The removable half of a drone's sensor ball covers optics that reach 98 mm from the ball's centre along the tilt axis x, and must stay within 113 mm of the centre to turn under the gimbal arm. It mates with a band at x = 0.4 mm through four radial slots, 6.4 x 7.0 mm and 2.3 mm deep, 96 mm from the axis at 45° and every 90° on, with pilot holes for 2.9 mm tapping screws; their diameter may stray by 0.6 mm. It must press a foam ring, 103 to 108.5 mm in radius but straight at the lens, from z = -97.5 to -103, with a flat face at x = -0.4 mm; the foam is 3 mm thick and lies on a groove floor at x = 1.6 mm. It must also close half round a 38 mm lens barrel with an O-ring 101 mm below the centre and a 40 mm collar from 105 mm down, and hold a 6 x 3 mm interlock magnet with its face at x = -94, y = 27, z = 13. Expect spray, salt and frequent opening; 40 a year.

A thin double-curved shell with posts inside suits sintered PA12: 40 a year don't justify a mould, and paint seals the porous surface.

The skin is 1.6 mm thick at 110 mm radius, 3 mm inside the limit, with a flat at x = -102 that clears the optics and another at z = -104.5 that clears the barrel's collar by 0.5 mm. A rim 7 mm wide and 3 mm thick stiffens the edge and presses the foam.

Four 10 mm posts seat on the band, so they and not the screws set the squeeze. Each ends in a 6 mm spigot, 2 mm long. In its slot it can slide 0.5 mm either way along the radius, yet only 0.2 mm across, so the four together still centre the dome on the lens seal. The 3.6 mm screw holes leave 0.35 mm either way round the screws, and so set the limit: 0.7 mm of difference in diameter, against the 0.6 mm to be allowed for. The heads sink in 6.4 mm wells.

The wells are open to the weather, and the holes come out 7 mm inside the foam ring, so bare screws would let spray in past it. Each head therefore presses on a nylon sealing washer, 3 x 5.5 mm and 0.5 mm thick. With 0.45 mm either way in the well it slides with its screw, and when the screw touches the side of its hole, the washer still covers 0.55 mm of the seat on the opposite side.

A half collar, bored 38.4 mm, closes on the O-ring. A short post holds the magnet, and a 2 mm hole at the bottom drains condensation from the dome. The rim stands 6.4 mm above the floor there and holds back what gathers in the band, which needs a hole of its own.

The model, in build123d:

```python
"""Pod dome."""

from functools import cache
from math import cos, radians, sin
from build123d import *

POD_R = 110
POD_FLAT = 102
POD_CHIN = 104.5
SHELL_WALL = 1.6
SEAM_GAP = 0.8
RIM_W = 8
RIM_T = 3
SPIGOT_D = 6
SPIGOT_L = 2
DOME_HOLE_D = 3.6
WEEP_X = -25
WEEP_D = 2
SHELL_SCREWS = [(96 * cos(radians(a)), 96 * sin(radians(a))) for a in (45, 135, 225, 315)]
REED_AT = (27, 18)
REED_MAGNET = (6, 3)
REED_MAGNET_X = -94
REED_MAGNET_AT = (REED_AT[0], REED_AT[1] - 5)  # 5 mm below the middle of the upright reed switch inside the ball, so that the magnet's flux runs along the switch's contacts
BARREL_D = 38
BARREL_SEAL = 101
UP = (Align.CENTER, Align.CENTER, Align.MIN)
CUT = Mode.SUBTRACT


def boss(d, start, end, mode=Mode.ADD):
    way = Vector(end) - Vector(start)
    with Locations(Plane(Vector(start), z_dir=way)):
        Cylinder(d / 2, way.length, align=UP, mode=mode)


def bore(d, start, end):
    boss(d, start, end, CUT)


def block(x, y, z, mode=Mode.ADD):
    """A box between three pairs of limits."""
    with Locations((min(x), min(y), min(z))):
        Box(abs(x[1] - x[0]), abs(y[1] - y[0]), abs(z[1] - z[0]), align=Align.MIN, mode=mode)


def both(half):
    return (-half, half)


@cache
def ball(inset):
    """The pod's skin, or a room that far inside it: a sphere with flats at both ends of the tilt axis and round the lens."""
    with BuildPart() as p:
        Sphere(POD_R - inset, rotation=(0, 90, 0))
        block(both(POD_FLAT - inset), both(POD_R + 1), (inset - POD_CHIN, POD_R + 1), Mode.INTERSECT)
    return p.part


def rim_outline(outside, inside, plane):
    """The ring in which the two large shells meet."""
    with BuildSketch(plane) as s:
        for inset, mode in ((outside, Mode.ADD), (inside, CUT)):
            half = ((POD_R - inset) ** 2 - (POD_CHIN - inset) ** 2) ** 0.5
            with BuildLine():
                ThreePointArc((half, inset - POD_CHIN), (0, POD_R - inset), (-half, inset - POD_CHIN))
                Line((-half, inset - POD_CHIN), (half, inset - POD_CHIN))
            make_face(mode=mode)
    return s.sketch


def half_shell(side, reach):
    """From the middle seam out to x = side * reach, with rim and half of the lens collar."""
    seam = side * SEAM_GAP / 2
    with BuildPart() as p:
        add(ball(0))
        add(ball(SHELL_WALL), mode=CUT)
        extrude(rim_outline(1, RIM_W, Plane.YZ), SEAM_GAP / 2 + RIM_T, both=True)
        boss(BARREL_D + 6, (0, 0, 1 - POD_CHIN), (0, 0, 4.5 - BARREL_SEAL))
        block((seam, side * reach), both(POD_R + 1), both(POD_R + 1), Mode.INTERSECT)
        bore(BARREL_D + 0.4, (0, 0, -POD_R), (0, 0, 10 - BARREL_SEAL))
    return p.part


def inside_skin(posts):
    """Posts (d, x0, x1, y, z) along x, trimmed so that they end in the shell's wall."""
    with BuildPart() as p:
        for d, x0, x1, y, z in posts:
            boss(d, (x0, y, z), (x1, y, z))
        add(ball(SHELL_WALL / 2), mode=Mode.INTERSECT)
    return p.part


with BuildPart() as p:
    add(half_shell(-1, POD_R))
    add(inside_skin([(10, -POD_FLAT, SEAM_GAP / 2, y, z) for y, z in SHELL_SCREWS]))  # they seat on the band with the gasket squeezed by a third
    for y, z in SHELL_SCREWS:
        boss(SPIGOT_D, (0, y, z), (SEAM_GAP / 2 + SPIGOT_L, y, z))
        bore(DOME_HOLE_D, (SEAM_GAP / 2 + SPIGOT_L, y, z), (-6, y, z))
        bore(6.4, (-6, y, z), (-POD_R, y, z))  # a nylon washer under the head keeps spray out of the screw's hole
    boss(REED_MAGNET[0] + 3, (SHELL_WALL / 2 - POD_FLAT, *REED_MAGNET_AT), (REED_MAGNET_X, *REED_MAGNET_AT))  # for the interlock's magnet
    bore(REED_MAGNET[0] + 0.1, (REED_MAGNET_X - REED_MAGNET[1], *REED_MAGNET_AT), (REED_MAGNET_X, *REED_MAGNET_AT))
    bore(WEEP_D, (WEEP_X, 0, -POD_R), (WEEP_X, 0, 4 - POD_CHIN))

result = p.part
```
